An arm is needed to hold one rotor duct of a small quadcopter off its fuselage. Heights are from the floor, plan positions from the rotor square's centre, nose toward -y. The duct is a 94 mm cylinder about (89, -89). On its 153 degree heading it has a pocket 6.6 mm wide, reaching in to radius 44.2, at z 15.8 to 22.2. Two M2 screws come out of it at z 19.3, 6 mm either side, sloping down 8 degrees and closing in by 7 each; an M2.5 screw goes into its wall 7.5 mm to the trailing side at z 10, at the same slope. The fuselage wall passes (29.6, -49.7). There a notch heads in at 140.6 degrees, 24.2 mm wide and 21.3 deep at z 16 to 22, with a 9.4 mm channel down to z 8.7. Three M2.5 screws enter it from above: 5.5 mm in at 8.2 either side, and 17 mm in at 8.2 toward the nose. Three 1.4 mm motor leads leave the duct at z 9.4 to 13 and must rise inside the fuselage. Landings put 30 N up on the duct's far rim, 93 mm from its near wall. Summer heat reaches 70 °C; we need 50 a year.

The landing gives 30 x 93 = 2,790 N mm at the duct. A flat plate between z 16 and 22 would leave the two M2 screws only 2.7 mm of lever, over 500 N each. So I add a keel down to z 9. Its lug takes the M2.5 screw 12 mm below the top edge, where the pull falls to about 233 N.

The arm is printed in ASA on its flat top face, keel up, so bending runs along the layers and the keel needs no support. ASA also stands the heat.

At the duct a 6 mm spigot locates the arm, and two M2 inserts lie along the sloping screws. At the fuselage a tongue 23.6 mm wide and 21 long fills the notch with 0.3 mm a side.

The leads lie in an open groove 5.2 mm wide in the keel's underside, so they are laid in rather than threaded. They rise where the tongue forks, 7.5 mm inside the wall. A pocket beside the keel leaves a 1.2 mm skin on top and saves mass.

The model, in build123d:

```python
"""Front left arm."""

import functools
import math
from build123d import *

ROTOR = 89  # half the side of the rotor square
FRONT_STRUT, REAR_STRUT = 153, 233  # headings of the left struts, from rotor to arm
FIT = 0.3  # clearance, a side, on printed faces
LEAD_IN = 0.4
DUCT_D = 94
WAY_W = 5.2  # every way for the motor leads takes three side by side
WAY_OUT = (9.4, 13)  # the leads leave the wall straight, between these heights
DUCT_SCREW_Y = 6
DUCT_SCREW_Z = 19.3
DUCT_SCREW_TOE = 7  # the pair is 14 apart at the bore and closes in, to keep its inserts clear of the arm's edge
DUCT_SCREW_TILT = 8  # a straight driver passes over the far rim
KEEL_SCREW_AT = (46.4, 7.5, 10)  # on the trailing side, 12 under the arm's top; one duct serves left and right arms, so a spare hole stays open
ARM_Z, ARM_T, ARM_EDGE = 16, 6, 1.6
FRONT_EDGES = ([(19, -63.6), (26, -62.9), (31.5, -65), (36, -70), (39.6, -75.4), (42, -79)],
               [(54.6, -55.8), (49.7, -45.8), (44.2, -33), (41.2, -23), (39.9, -17.5)])
REAR_EDGES = ([(39.8, 0), (41.2, 5), (44.8, 9.8), (52.5, 17), (65, 27.7), (81.4, 41.6)],
              [(46.8, 65.8), (46.7, 59), (46, 52), (43.3, 44.5), (39.2, 38.2)])
FRONT_POCKET = [(40.3, -27), (40.3, -40.5), (35.5, -46), (52, -54.5), (47, -45)]  # in the underside, beside the keel
REAR_POCKET = [(40.3, 8), (77.5, 40.8), (67, 44.7), (44.3, 21), (40.3, 21)]
POCKET_SKIN, POCKET_R = 1.2, 0.8
SPIGOT_W, SPIGOT_R = 6, 44.5  # locates the duct
KEEL_Z, KEEL_W, KEEL_END = 9, 8.8, (-12.8, 4.4)  # a keel under each arm takes its bending: underside, width in the hull, sides at the duct
LUG_Z, LUG_T, LUG_POCKET = 6.2, 5, 17  # the keel ends in a lug for its screw
TONGUE_W, TONGUE_L, FORK_X = 23.6, 21, 7.5  # the tongue forks, and the leads rise between its prongs
FRONT_TONGUE, REAR_TONGUE = 14.5, 12.2  # along the hull's wall from its shoulders
WALL_SCREWS, INNER_SCREW = [(5.5, -8.2), (5.5, 8.2)], (17, 8.2)  # thrust and landings pull on the pair at the wall, a push from above on the third
ARM_INSERT_R = 47.2  # from the rotor's axis
OUTLINE = [(11.7, -71.5), (38.8, -38.5), (38.8, 38.5), (23, 58.3), (11.7, 104.7)]
HULL_STEP = 0.2  # the fuselage's wall stands this far inside OUTLINE
WEB_T = 1.6  # thickness of the upright web in the fuselage that carries the tongue's trailing prong
M25_CLEAR = 2.9
DUCT_INSERT = (3, 5)
INSERT_SPARE = 1.2
M25_WASHER = (2.7, 6, 0.5)
ARM_POST_D = 7.2
ON_FLOOR = (Align.CENTER, Align.CENTER, Align.MIN)
HANGING = (Align.CENTER, Align.CENTER, Align.MAX)


def heading(x, y, angle, side=1, z=0):
    """A place on the left side with +x along angle, or its counterpart on the right."""
    return Location((side * x, y, z), (0, 0, angle if side > 0 else 180 - angle))


def duct_place(side, end):
    return heading(ROTOR, end * ROTOR, FRONT_STRUT if end < 0 else REAR_STRUT, side)


def tongue_place(side, end):
    """Where an arm's tongue passes the fuselage's outline, with +x pointing in."""
    nose, front, rear = map(Vector, OUTLINE[:3])
    along = ((front - nose) if end < 0 else (rear - front)).normalized()
    at = front - along * FRONT_TONGUE if end < 0 else rear - along * REAR_TONGUE
    return heading(at.X, at.Y, math.degrees(math.atan2(along.X, -along.Y)), side)


def duct_screw_places(duct):
    """The mouths of an arm's two inserts, with +z pointing into the duct."""
    return [duct * Location((ARM_INSERT_R, k * DUCT_SCREW_Y, DUCT_SCREW_Z), (0, 0, -k * DUCT_SCREW_TOE)) * Rot(0, DUCT_SCREW_TILT - 90, 0) for k in (-1, 1)]


def keel_screw_place(duct, side):
    """Where the keel's screw enters the duct's wall, with +z pointing out of it."""
    x, y, z = KEEL_SCREW_AT
    return duct * Location((x, -side * y, z), (0, 90 + DUCT_SCREW_TILT, 0))


def point(place, *at):
    return (place * Pos(*at)).position


def plan_point(place, x, y):
    return tuple(point(place, x, y))[:2]


def keel_side(end, at_duct, at_tongue):
    """A line along a left keel, from inside the duct's wall, round the mitred bend outside the hull, to the tongue's end."""
    duct, tongue = duct_place(1, end), tongue_place(1, end)
    wall = math.sqrt((DUCT_D / 2) ** 2 - at_duct**2)
    turn = (tongue.position - point(duct, DUCT_D / 2, 0, 0)).get_angle(tongue.x_axis.direction)
    bend = -1 - (at_tongue + KEEL_W / 2) * math.tan(math.radians(turn / 2))
    return [plan_point(duct, SPIGOT_R - 1, at_duct), plan_point(duct, wall + 1, at_duct), plan_point(tongue, bend, at_tongue), plan_point(tongue, TONGUE_L, at_tongue)]


def both_sides(half):
    return [*half, *((-x, y) for x, y in reversed(half))]


def inset(points, by):
    """A polygon with its sides moved in, all alike or each by its own amount."""
    by = by if isinstance(by, list) else [by] * len(points)
    corners, moved = [Vector(p) for p in points], []
    for i, corner in enumerate(corners):
        a, b = (corner - corners[i - 1]).normalized(), (corners[(i + 1) % len(corners)] - corner).normalized()
        turn = a.cross(b).Z
        moved.append(corner + ((b * by[i - 1] - a * by[i]) / turn if abs(turn) > 1e-6 else Vector(-a.Y, a.X) * by[i]))
    return [(p.X, p.Y) for p in moved]


def insert_hole(size):
    """The blind hole for a heat-set insert, with its lead-in, down from z = 0."""
    d, length = size
    with BuildPart(mode=Mode.PRIVATE) as hole:
        Cylinder(d / 2, length + INSERT_SPARE, align=HANGING)
        chamfer(hole.edges().group_by(Axis.Z)[0], INSERT_SPARE / 2)
        Cone(d / 2, d / 2 + 0.3, 0.3, align=HANGING)
        Cylinder(d / 2 + 0.3, 1, align=ON_FLOOR)
    return hole.part


@functools.cache
def left_arm(end):
    """A left arm where it lies in plan, the underside of its plate on z = 0."""
    lead, trail = FRONT_EDGES if end < 0 else REAR_EDGES
    corner = (trail[0][0], lead[-1][1]) if end < 0 else (lead[-1][0], trail[0][1])
    duct, tongue = duct_place(1, end), tongue_place(1, end)
    lowered = Pos(0, 0, -ARM_Z) * duct
    with BuildPart() as keel:
        with BuildSketch():
            Polygon(*keel_side(end, KEEL_END[0], -KEEL_W / 2), *reversed(keel_side(end, KEEL_END[1], KEEL_W / 2)), align=None)
        extrude(amount=ARM_Z - KEEL_Z, dir=(0, 0, -1))
        with BuildSketch(Plane(keel_screw_place(lowered, 1))):
            Circle(KEEL_SCREW_AT[2] - LUG_Z)
        extrude(amount=LUG_T, both=True)
        with BuildSketch(Plane.XY.offset(WAY_OUT[1] - ARM_Z)):  # the leads lie in an open groove
            Polygon(*keel_side(end, -WAY_W / 2, -WAY_W / 2), *reversed(keel_side(end, WAY_W / 2, WAY_W / 2)), align=None)
        extrude(amount=ARM_Z, dir=(0, 0, -1), mode=Mode.SUBTRACT)
        if end < 0:  # under the front arm's hollow edge, the groove's leading lip tapers toward the duct
            tip, root = (Vector(*at, KEEL_Z - ARM_Z) for at in keel_side(end, KEEL_END[1], KEEL_W / 2)[1:3])
            with BuildSketch(Plane(root, tip - root, (tip - root).cross(Vector(0, 0, 1)))):
                long, rise = (tip - root).length, WAY_OUT[1] - KEEL_Z - 1
                Polygon((0, 0), (long + LUG_T, 0), (long + LUG_T, rise), (long / 2, rise), align=None)
            extrude(amount=KEEL_W / 2, both=True, mode=Mode.SUBTRACT)
        with Locations(duct):
            Cylinder(DUCT_D / 2, 2 * ARM_Z, mode=Mode.SUBTRACT)
        with Locations(keel_screw_place(lowered, 1) * Pos(0, 0, LUG_T)):
            Cylinder(M25_WASHER[1] / 2 + FIT, LUG_POCKET, align=ON_FLOOR, mode=Mode.SUBTRACT)
            Cylinder(M25_CLEAR / 2, 2 * LUG_T, align=HANGING, mode=Mode.SUBTRACT)
    with BuildPart() as arm:
        with BuildSketch():
            with BuildLine():
                Spline(lead)
                Polyline(lead[-1], corner, trail[0])  # the tips run blunt into duct and hull
                Spline(trail)
                Polyline(trail[-1], (0, trail[-1][1]), (0, lead[0][1] + (end < 0) * TONGUE_L), lead[0])
            make_face()
        extrude(amount=ARM_T)
        fillet(arm.edges().group_by(Axis.Z)[-1].filter_by(GeomType.BSPLINE), ARM_EDGE)
        with BuildSketch():
            with Locations(duct):
                Circle(DUCT_D / 2)
            Polygon(*inset(both_sides(OUTLINE), HULL_STEP / 2), align=None)
        extrude(amount=ARM_T, mode=Mode.SUBTRACT)
        with BuildSketch() as pocket:
            Polygon(*(FRONT_POCKET if end < 0 else REAR_POCKET), align=None)
            fillet(pocket.vertices(), POCKET_R)
        extrude(amount=ARM_T - POCKET_SKIN, dir=(0, 0, 1), mode=Mode.SUBTRACT)

        with BuildSketch(Plane(tongue)) as root:  # tongue
            Rectangle(TONGUE_L, TONGUE_W, align=(Align.MIN, Align.CENTER))
            fillet(root.vertices().group_by(Axis.X)[-1].sort_by(Axis.Y)[-1], ARM_POST_D / 2)
            with Locations((WALL_SCREWS[0][0] + ARM_POST_D / 2, -KEEL_W / 2 - FIT - WEB_T)):  # the trailing prong only bears on its web
                RectangleRounded(TONGUE_L, TONGUE_W, ARM_POST_D / 2, align=(Align.MIN, Align.MAX), mode=Mode.SUBTRACT)
            with Locations(*WALL_SCREWS, INNER_SCREW):
                Circle(M25_CLEAR / 2, mode=Mode.SUBTRACT)
        extrude(amount=ARM_T)
        add(keel.part)
        with Locations(tongue * Pos(FORK_X, 0)):
            Box(TONGUE_L, WAY_W, 2 * ARM_Z, align=(Align.MIN, Align.CENTER, Align.CENTER), mode=Mode.SUBTRACT)
        with BuildSketch(Plane(duct)) as spigot:
            with Locations((SPIGOT_R, 0)):
                Rectangle(DUCT_D / 2 - SPIGOT_R + 1, SPIGOT_W, align=(Align.MIN, Align.CENTER))
            chamfer(spigot.vertices().group_by(Axis.X)[0], LEAD_IN)
        extrude(amount=ARM_T)
        with Locations(*duct_screw_places(lowered)):
            add(insert_hole(DUCT_INSERT), mode=Mode.SUBTRACT)
    return arm.part


result = left_arm(-1)
```
